Please design the hub that fixes a plastic gear to the foot of a rotor shaft and passes that rotor's lift into a bearing. Heights are from the gear's lower face.

The gear is acetal, 3 mm thick, with an 8 mm bore and a flat ring out to 14 mm diameter. The shaft is ground to 2.48 mm. It has two opposite flats, 1.9 mm across and 3 mm long, centred 1.6 mm below the datum. Above the gear, at 4.5 mm, is the lower face of a ball bearing with a 2.5 mm bore. Only its inner ring, up to 3.5 mm diameter, may be touched; the outer ring turns the other way. A fixed part lies 4.1 mm below the datum.

Peak torque is 0.11 N m and lift is about 3 N upward, at 3,000 rpm. The gear must run true, and the hub must come off the shaft for service. One craft takes one hub, so 100 a year.

Everything but the screw holes and the knurl is round about one axis, so I turn the hub from 6061 bar.

A 9.4 mm flange, 3.2 mm long, lies under the gear and leaves 0.9 mm to the fixed part below. Its spigot is 8.08 mm across and fills the gear's whole 3 mm. The 0.08 mm interference grips the acetal, and a short taper at the front starts the press straight. New, a smooth spigot would hold about 0.4 N m by friction, but acetal creeps, and on a warm, aged gear that can fall to about the 0.11 N m peak, which leaves no margin. So the spigot has a straight knurl of 50 grooves, 0.22 mm deep and about 0.5 mm apart, and measures 8.08 mm over its crests. These stand 0.04 mm into the gear's bore. Sunk in by only 0.01 mm, over the 2.4 mm behind the taper, they have 50 x 2.4 x 0.01 = 1.2 mm² to push on. The peak torque is 27 N at their radius, so it presses the acetal with about 23 N/mm², and acetal yields near 60.

Above the spigot a 3.5 mm nose runs on for 1.5 mm, from the gear's upper face to the bearing. It touches the inner ring only and passes the lift there.

The bore is 2.5 mm, a close slip fit on the ground shaft that keeps the gear true. One M1.6 thread runs right across the flange, 1.6 mm below the gear, for a set screw on each flat. The two screws push against each other, so they don't draw the gear off centre, and they release it for service.

The part in build123d (millimetres):

```python
"""Inner gear hub, drawn upside down: z = 0 is the gear's lower face, and z points down, toward the flange."""

from build123d import *

PRESS = 0.04  # interference with the gear, on the radius
LEAD_IN, FINE_LEAD_IN = 0.3, 0.2  # the second on thin walls
M16 = 1.6
GEAR_W = 3
GEAR_BORE = 8
LOW_GEAR_Z, HIGH_GEAR_Z = 125, 129.5
STUB_BEARING = (2.5, 6, 2.6)
NOSE_WALL = 0.5  # keeps the nose on the bearing's inner ring
INNER_HUB_D, INNER_HUB_L = 9.4, 3.2
KNURL_COUNT, KNURL_DEPTH = 50, 0.22  # straight grooves, about 0.5 mm apart, whose crests bite into the gear
STUB_D = STUB_BEARING[0]


def turn(angle, z=0):
    return Pos(0, 0, z) * Rot(0, 0, angle)


def radial(angle, r, z=0):
    """A place on a radius, with its z axis pointing outward and its x axis toward -z."""
    return turn(angle, z) * Pos(r, 0, 0) * Rot(0, 90, 0)


SPIGOT_R = (GEAR_BORE + 2 * PRESS) / 2
SPIGOT_SIDE = [(SPIGOT_R - LEAD_IN, -GEAR_W), (SPIGOT_R, 2 * LEAD_IN - GEAR_W), (SPIGOT_R, 0)]
INNER_HUB_SIDE = [(STUB_D / 2 + NOSE_WALL, LOW_GEAR_Z - HIGH_GEAR_Z), (STUB_D / 2 + NOSE_WALL, -GEAR_W), *SPIGOT_SIDE, (INNER_HUB_D / 2, 0), (INNER_HUB_D / 2, INNER_HUB_L)]


def bored(side, bore, lead_in):
    """The half section of a bush with that outside."""
    start, end = side[0][1], side[-1][1]
    return [(bore / 2, start + lead_in), (bore / 2 + lead_in, start), *side, (bore / 2, end)]


with BuildPart() as hub:
    with BuildSketch(Plane.XZ):
        Polygon(*bored(INNER_HUB_SIDE, STUB_D, FINE_LEAD_IN), align=None)
    revolve()
    with BuildSketch():
        with PolarLocations(SPIGOT_R, KNURL_COUNT, 180 / KNURL_COUNT):
            RegularPolygon(KNURL_DEPTH, 4)  # its inner corner cuts the groove
    extrude(amount=-GEAR_W, mode=Mode.SUBTRACT)
    with Locations(radial(0, 0, INNER_HUB_L / 2)):
        Hole(M16 / 2)

result = hub.part
```
